- Backs the rubber contact edge round the front of a driverless indoor tug. 60 a year.
- Datum: floor under the drive axle, y rearward.
- It hangs from a flat steel plate whose underside is at z 62. The plate's outline is 456 mm wide, from y −372 to a straight front at y −465, with 80 mm outside corner radii.
- The contact edge is glued on as one run, 41 mm high from z 27 to 68. It needs a smooth backing, flush with the plate's outline and without joints.
- Worst push: 350 N at half the edge's height, spread over 100 mm.
- People's shins and shoes come near its lower side.

A glued edge wants one unbroken surface, so the rail is a single strip that follows the plate from end to end. Flat, it is about 569 mm long: 296 mm of front, two 123 mm corners and two 13 mm tails.

I take 3 mm S235. It is rolled to a 77 mm inside radius, which brings the outer face to the plate's 80 mm, and is welded under the plate. The plate then holds the rolled shape true.

The strip is 32 mm high and ends at z 30. The rubber overhangs it by 3 mm, so a shoe meets rubber first. Its lower edge is deburred as well.

A 350 N push acts 14.5 mm below the weld: 5.1 N m. Over 100 mm of strip, with 150 mm³, that is 34 MPa. The rail hardly gives, so the contact edge is what yields and switches.

CAD program (CadQuery, mm):

```python
"""Bumper rail. x and y are as on the tug; z = 0 is the rail's lower edge, 30 above the floor."""

import cadquery as cq

NOSE_BAR_Z = 65
BUMPER_Y, BUMPER_HALF, BUMPER_R, BUMPER_END = -465, 228, 80, -372
BUMPER_T = 3
BUMPER_LOW = 30
BUMPER_Z = NOSE_BAR_Z - BUMPER_T


def bumper_line(inset):
    """The bumper's run from one end to the other, this far inside the rail's outer face."""
    x, y = BUMPER_HALF - inset, BUMPER_Y + inset
    return [(-x, BUMPER_END), (-x, y), (x, y), (x, BUMPER_END)]


def block(inset):
    """The full block within the bumper's run, its two front corners rounded."""
    return (
        cq.Workplane("XY")
        .polyline(bumper_line(inset))
        .close()
        .extrude(BUMPER_Z - BUMPER_LOW)
        .edges("|Z and <Y")
        .fillet(BUMPER_R - inset)
    )


rail = block(0).cut(block(BUMPER_T))

result = rail
```
